- Brings status light from a circuit board to the front of a drive carrier. Two signals must be told apart: one as a ring, one as a spot in its centre.
- Datum: the housing floor's rear face, on the guide's axis; forward is positive.
- Housing floor: 1.2 thick, with a 7.2 hole. Above and below the hole, an opening for air, 8 wide and from 4.6 to 6.5 off the axis.
- Against the floor's rear face: a 0.1 mm sheet with an opening 8 wide and 13 high, also used for cooling air. The lamp board's front face is at -2.5.
- In front: a lever window 10.8 wide and 9.2 high closes round the guide; the lever's face is at 10.7.
- Fitted from behind before the board is in place; must not fall out or turn.
- Indoor use, 200,000 a year.

Two signals on one axis suggest a tube with a rod inside it, joined only at the front. The air gap between them keeps most of the light apart until the last 1.2 mm.

I mould it in clear polycarbonate in a polished cavity. The tube is 7 across with a 1.2 wall, and the rod is 2, so both are thin, though the face may sink a little over the rod. Both run with 0.5° of draft. The front ends at 10.5, just short of the lever's face.

At the rear a flange 7.6 wide and 1 thick, from 4.6 below the axis to 5.6 above it, bears against the floor, so the guide can't come out forwards. Its flat sides in the sheet's 8 mm opening keep it from turning more than a few degrees, but only while it lies against the floor. Air still gets by, below it through the whole opening and above it through 0.9 of the 1.9 height; the flange covers about a quarter of the two openings together. Two feet reach back to within 0.25 mm of the lamp board, which then keeps the guide in without a clip, glue or pressure on the board. That play is more than the sheet's 0.1 mm, though: pushed back, the flange stands 0.15 mm behind the sheet, where its sides no longer hold the guide. So the flange carries a lug over its full width, from 4.8 to 5.6 above the axis, that reaches 0.8 forward into the floor's upper opening. Pushed back, the lug is still 0.55 mm deep in the floor and holds the turn to about 3°. The gate sits on the flange's edge, away from the faces that carry light.

The model, in FreeCAD:

```python
"""Light guide. Along z from the housing floor's rear face: a tube for the ring of light, and a rod for the fault lamp in its centre."""

import math

import FreeCAD as App
import Part
from FreeCAD import Vector

BOARD, WALL, DRAFT, CORNER = 0.8, 1.2, 0.5, 0.5
SEAM_X = -4.5
VENT_W = 8
LAMP_X = -WALL - BOARD
LENS_D = 7
LENS_FRONT = -15
ROD_D = 2
FLANGE_W, FLANGE_H, FLANGE_T, FOOT_PLAY = VENT_W - 0.4, 9.2, 1, 0.25  # height without the rise that carries the lug
LUG_TOP, LUG_H, LUG_L = 5.6, 0.8, 0.8  # lug in the floor's upper opening, against turning

length = SEAM_X - LENS_FRONT
slope = math.tan(math.radians(DRAFT))
depth = length + FLANGE_T - WALL
foot_length = LAMP_X - SEAM_X - FLANGE_T - FOOT_PLAY


def edges_along_z(shape):
    return [e for e in shape.Edges if abs(e.tangentAt(e.FirstParameter).z) > 0.99]


# rises above the axis to the lug's top
flange = Part.makeBox(
    FLANGE_W, LUG_TOP + FLANGE_H / 2, FLANGE_T,
    Vector(-FLANGE_W / 2, -FLANGE_H / 2, -FLANGE_T),
)
flange = flange.makeFillet(CORNER, edges_along_z(flange))

# stays in the floor when the guide is pushed back
lug = Part.makeBox(FLANGE_W, LUG_H, LUG_L, Vector(-FLANGE_W / 2, LUG_TOP - LUG_H, 0))
lug = lug.makeFillet(
    CORNER,
    [e for e in edges_along_z(lug) if e.CenterOfMass.y > LUG_TOP - LUG_H / 2],
)

# feet that the lamp board stops
feet = []
for y in (-FLANGE_H / 2, FLANGE_H / 2 - FLANGE_T):
    foot = Part.makeBox(
        FLANGE_W - 2 * CORNER, FLANGE_T, foot_length,
        Vector(-FLANGE_W / 2 + CORNER, y, -FLANGE_T - foot_length),
    )
    feet.append(foot.makeFillet(0.4, edges_along_z(foot)))

lens = Part.makeCone(LENS_D / 2, LENS_D / 2 - length * slope, length)

# the space between tube and rod, each drafted towards its own end
bore = Part.makeCone(
    LENS_D / 2 - WALL, LENS_D / 2 - WALL - depth * slope, depth, Vector(0, 0, -FLANGE_T)
)
rod = Part.makeCone(ROD_D / 2 - depth * slope, ROD_D / 2, depth, Vector(0, 0, -FLANGE_T))
gap = bore.cut(rod)

result = flange.multiFuse([lug, lens] + feet).cut(gap).removeSplitter()
Part.show(result)
```
